- Two of the four propellers on a small flying toy turn anticlockwise, seen from above, and blow downward. This is that propeller; 200,000 are needed a year.
- Datum: the motor's front face, on the shaft's axis.
- Shaft: 1.0 mm, plain and round, standing 5 mm out. A bush 3 mm across stands 0.5 mm proud round it and must not be rubbed.
- Motor collar: 10.2 mm outside, its top 1.1 mm above the datum.
- Guard ring: inner radius 24.2 mm at its upper rim, 2.9 mm above the datum.
- Duty: 0.3 N of thrust at about 34,400 rpm, with 1.5 mN m from the motor at 2 A. A coarser blade would overload it.
- It is pushed on by hand, must stay on at speed, and strikes furniture now and then.

At 34,400 rpm the tips move at 82 m/s, and they hit things, so the blade should be tough as well as thin. PA6 is both, and when injection moulded it fills edges of a third of a millimetre that are fed from a thicker middle. Measured along the shaft, the blades are 0.85 mm thick in the middle and 0.45 mm at the edges. Square to their faces they are thinner: near the hub 0.71 mm in the middle, and about 0.33 mm at the trailing edge.

Two blades reach a radius of 22.9 mm, 1.2 mm short of the ring's bore. Their tips turn 0.6 mm above its upper rim, so the ring doesn't cover them from the side. A child's finger could meet them there, so the ring must be made 2 mm higher: its rim then stands 4.9 mm above the datum, and the tips reach up to 4.5 mm. The chord is widest, 8.2 mm, between radii of 12 and 16 mm. The pitch is 29 mm, chosen to load the motor to its 2 A; near the hub the angle stops at 33 degrees. The lowest blade edge stays about 1 mm above the collar.

A plain bore would need a very close tolerance to grip a 1 mm shaft. Here three flats, lying on a 0.95 mm circle, bite on it, and the corners between them give room to stretch. The bore is 4 mm deep, so the shaft bottoms in it and leaves the hub 0.5 mm clear of the bush.

The model, in CadQuery:

```python
"""Propeller CCW. z = 0 is the hub's underside, 1 mm above the motor's front face, and z points up along the shaft."""

import math
import cadquery as cq

MOTOR_NOSE_H = 0.5
SHAFT_OUT = 5
MOTOR_Z = 7.6  # the motor's front face, above the guard ring's lower rim
HUB_D, HUB_TOP_D, HUB_H, HUB_DOME = 4.4, 4, 6.2, 1.2
HUB_Z, HUB_BORE = MOTOR_Z + MOTOR_NOSE_H + 0.5, 1.15
HUB_BORE_DEPTH = MOTOR_Z + SHAFT_OUT - HUB_Z  # the shaft bottoms in it, which keeps the hub off the motor
HUB_GRIP = 0.95  # three flats in the bore bite on the shaft
PROP_PITCH, BLADE_Z, BLADE_STEEPEST = 29, 3, 33  # the pitch holds the motor to 2 A
BLADE_T, BLADE_EDGE, BLADE_CAMBER = 0.85, 0.45, 0.06  # nylon, which fills a thinner blade than ABS does
BLADE = [(1.2, 2.6), (4.5, 4.8), (8, 7), (12, 8.2), (16, 8.2), (19.5, 7), (21.7, 5), (22.9, 2.6)]  # radius, chord


def blade_edges(radius, chord):
    """Half the width and half the rise of the blade at a radius."""
    angle = min(math.atan(PROP_PITCH / (2 * math.pi * radius)), math.radians(BLADE_STEEPEST))
    return chord / 2 * math.cos(angle), chord / 2 * math.sin(angle)


def hub_bore():
    flats = cq.Workplane("XY").polygon(3, 2 * HUB_GRIP).extrude(HUB_BORE_DEPTH)
    lead_in = cq.Solid.makeCone(HUB_BORE / 2 + 0.3, HUB_GRIP / 2 - 0.1, 0.5)
    return (
        cq.Workplane("XY")
        .circle(HUB_BORE / 2)
        .extrude(HUB_BORE_DEPTH)
        .intersect(flats)
        .union(cq.Workplane(obj=lead_in))
    )


foils = []
for radius, chord in BLADE:
    half, rise = blade_edges(radius, chord)
    camber = BLADE_CAMBER * chord
    upper, lower = (
        [
            cq.Vector(radius, -half, BLADE_Z - rise + way * BLADE_EDGE / 2),
            cq.Vector(radius, 0, BLADE_Z + camber + way * BLADE_T / 2),
            cq.Vector(radius, half, BLADE_Z + rise + way * BLADE_EDGE / 2),
        ]
        for way in (1, -1)
    )
    foils.append(
        cq.Wire.assembleEdges(
            [
                cq.Edge.makeSpline(upper),
                cq.Edge.makeLine(upper[2], lower[2]),
                cq.Edge.makeSpline(lower[::-1]),
                cq.Edge.makeLine(lower[0], upper[0]),
            ]
        )
    )
blade = cq.Workplane(obj=cq.Solid.makeLoft(foils))

hub_outline = (
    cq.Sketch()
    .polygon([(0, 0), (HUB_D / 2 - 0.05, 0), (HUB_D / 2, BLADE_Z), (HUB_TOP_D / 2, HUB_H), (0, HUB_H), (0, 0)])
    .vertices(">XY")
    .fillet(HUB_DOME)
)
propeller = (
    cq.Workplane("XZ")
    .placeSketch(hub_outline)
    .revolve(360, (0, 0, 0), (0, 1, 0))
    .union(blade)
    .union(blade.rotate((0, 0, 0), (0, 0, 1), 180))
    .cut(hub_bore())
)

result = propeller
```
